This is the upper shell of a whistling kettle. It holds water and steam and carries spout, lid and handle. Radii are from the vertical axis, heights from the stove.

- Base: its rim leaves a round channel of 1 mm radius for the shell's edge, centred at radius 93.5 mm, height 8.5 mm.
- Spout: a 27 mm tube with a flat 32 mm shoulder, centred at radius 68.5 mm, height 83.6 mm, pointing 39.5° above level.
- Lid: 75 mm across, seated level at 105.4 mm. Its plug is 64.6 mm across, and four sprung bumps, 65.6 mm across, catch 14 mm below the seat.
- Handle foot: just above the spout. It brings in about 4.5 N·m.
- At least 1.6 L below the spout's hole.
- At most 280 g.
- Food contact at 100 °C.
- 100,000 a year.

The mass limit sets the sheet. The shell has about 62,000 mm² of surface, so 0.5 mm of 304 weighs 245 g, while 0.7 mm would weigh over 340 g. It is drawn and redrawn, then pierced, with round corners but for two shallow creases: 12° where the wall's two arcs meet, and 18° at the outer edge of the lid's ledge.

The spout's shoulder needs a flat seat on a curved wall. Struck 2.5 mm deep, with a 10 mm blend round it, the flat is 32.5 mm across at its narrowest. At 2 mm deep it would be only 29 mm and the shoulder would overhang.

At the top a level ledge carries the lid. The sheet then turns down into a collar of 65 mm bore, which leaves the plug 0.2 mm a side. The collar ends 14 mm down in a lip curled outward at 1.5 mm radius, so the bumps ride over a round edge and catch beneath it.

The foot curls outward and up through half a turn to lie in the base's rim. About 1.75 L fits below the spout's hole.

The part in FreeCAD (millimetres):

```python
"""Dome. With flange = 0 its foot and collar are curled; a larger value gives it as drawn and pierced, with a flat flange of that width."""

from math import cos, radians, sin, sqrt
import FreeCAD as App
import Part
from FreeCAD import Vector


def ray(length, angle):
    return Vector(length * cos(radians(angle)), 0, length * sin(radians(angle)))


def arc(centre, radius, start, end):
    """The arc about the centre from one angle to the other."""
    return Part.Arc(*(centre + ray(radius, a) for a in (start, (start + end) / 2, end))).toShape()


def bulge(start, end, radius):
    """The shorter arc of that radius, bulging to the right on the way from start to end."""
    chord = end - start
    sagitta = radius - sqrt(radius**2 - (chord.Length / 2) ** 2)
    side = Vector(chord.z, 0, -chord.x).normalize()
    return Part.Arc(start, (start + end) * 0.5 + side * sagitta, end).toShape()


def turned(*outline):
    """The outline in XZ turned about the Z axis, with its seam a quarter turn away from the spout."""
    face = Part.Face(Part.Wire(list(outline)))
    solid = face.revolve(Vector(0, 0, 0), Vector(0, 0, 1), 360)
    return solid.rotated(Vector(0, 0, 0), Vector(0, 0, 1), 90)


SHEET = 0.5
SEAM_R, BEAD_R, BEAD_Z = 95, 1.5, 8.5
WALL_R, WALL_TOP = SEAM_R - BEAD_R - SHEET, 20
SHOULDER, SHOULDER_R = Vector(21, 0, 44.5), 64  # the arc of the upper dome
CREASE_ANGLE, TOP_ANGLE = 16, 72
CREASE, TOP = (SHOULDER + ray(SHOULDER_R, a) for a in (CREASE_ANGLE, TOP_ANGLE))
FILL_R, COLLAR_DEPTH, COLLAR_EDGE, LIP_R, LIP_CURL = 32.5, 14, 2, 1.5, 135  # fill opening and its curled lip
SPOUT_D = 27
SPOUT_ANGLE = 39.5
SEAT_DEPTH = 2.5
SEAT_BLEND = 10
ROOT = SHOULDER + ray(SHOULDER_R - SEAT_DEPTH, SPOUT_ANGLE)


def seat_plane(inset=0):
    """The plane of the spout's seat, moved into the dome by the inset."""
    return ROOT - ray(inset, SPOUT_ANGLE), ray(1, SPOUT_ANGLE)


def dome_form(inset):
    """The dome's outside, or the room inside it: a recess for the lid, two arcs with a crease between, a flat for the spout."""
    top, crease, wall = TOP - Vector(0.2 * inset, 0, inset), CREASE - ray(inset, CREASE_ANGLE), WALL_R - inset
    fill, floor = FILL_R + inset, top.z - COLLAR_DEPTH
    floor_r, rim_r = COLLAR_EDGE + inset, COLLAR_EDGE - inset
    wall_top = Vector(wall, 0, WALL_TOP)
    # the lower arc leaves the wall upright
    wall_arc_r = (crease - wall_top).Length ** 2 / (2 * (wall - crease.x))
    form = turned(
        Part.makePolygon([Vector(0, 0, BEAD_Z), Vector(wall, 0, BEAD_Z), wall_top]),
        bulge(wall_top, crease, wall_arc_r),
        bulge(crease, top, SHOULDER_R - inset),
        Part.makePolygon([top, Vector(fill + rim_r, 0, top.z)]),
        arc(Vector(fill + rim_r, 0, top.z - rim_r), rim_r, 90, 180),
        Part.makePolygon([Vector(fill, 0, top.z - rim_r), Vector(fill, 0, floor + floor_r)]),
        arc(Vector(fill - floor_r, 0, floor + floor_r), floor_r, 0, -90),
        Part.makePolygon([Vector(fill - floor_r, 0, floor), Vector(0, 0, floor), Vector(0, 0, BEAD_Z)]),
    )
    seat, normal = seat_plane(inset)
    form = form.cut(Part.makeCylinder(40, 10, seat, normal))
    flat = min(form.Faces, key=lambda face: face.CenterOfMass.distanceToPoint(seat))
    return form.makeFillet(SEAT_BLEND - inset, flat.Edges)


def drawn_dome(flange=0):
    """The dome before piercing: its foot curled up in the seam, or as drawn with a flat flange of that width."""
    bead = Vector(SEAM_R - BEAD_R, 0, BEAD_Z)
    outer, inner = BEAD_R - SHEET, BEAD_R - 2 * SHEET
    end = 270 if flange else 360
    edge = [bead + ray(outer, end), bead + ray(inner, end)]
    if flange:
        edge[1:1] = [point + Vector(flange, 0, 0) for point in edge]
    foot = turned(
        arc(bead, outer, 180, end),
        Part.makePolygon(edge),
        arc(bead, inner, end, 180),
        Part.makePolygon([bead + ray(inner, 180), bead + ray(outer, 180)]),
    )
    return dome_form(0).cut(dome_form(SHEET)).fuse(foot)


flange = 0

lip = Vector(FILL_R + LIP_R, 0, TOP.z - COLLAR_DEPTH + LIP_R)
opening = Part.makeCylinder(
    FILL_R - COLLAR_EDGE if flange else lip.x, 4 * COLLAR_EDGE, Vector(0, 0, lip.z - 3 * COLLAR_EDGE)
)
dome = drawn_dome(flange).cut(opening)

if not flange:
    lip_inner = LIP_R - SHEET
    lip_end = 180 + LIP_CURL
    curl = turned(
        arc(lip, LIP_R, 180, lip_end),
        Part.makePolygon([lip + ray(LIP_R, lip_end), lip + ray(lip_inner, lip_end)]),
        arc(lip, lip_inner, lip_end, 180),
        Part.makePolygon([
            lip + ray(lip_inner, 180),
            Vector(FILL_R + SHEET, 0, lip.z + COLLAR_EDGE),
            Vector(FILL_R, 0, lip.z + COLLAR_EDGE),
            lip + ray(LIP_R, 180),
        ]),
    )
    dome = dome.fuse(curl)

spout = Part.makeCylinder(SPOUT_D / 2, 4 * SHEET, *seat_plane(2 * SHEET))
result = dome.cut(spout)
Part.show(result)
```
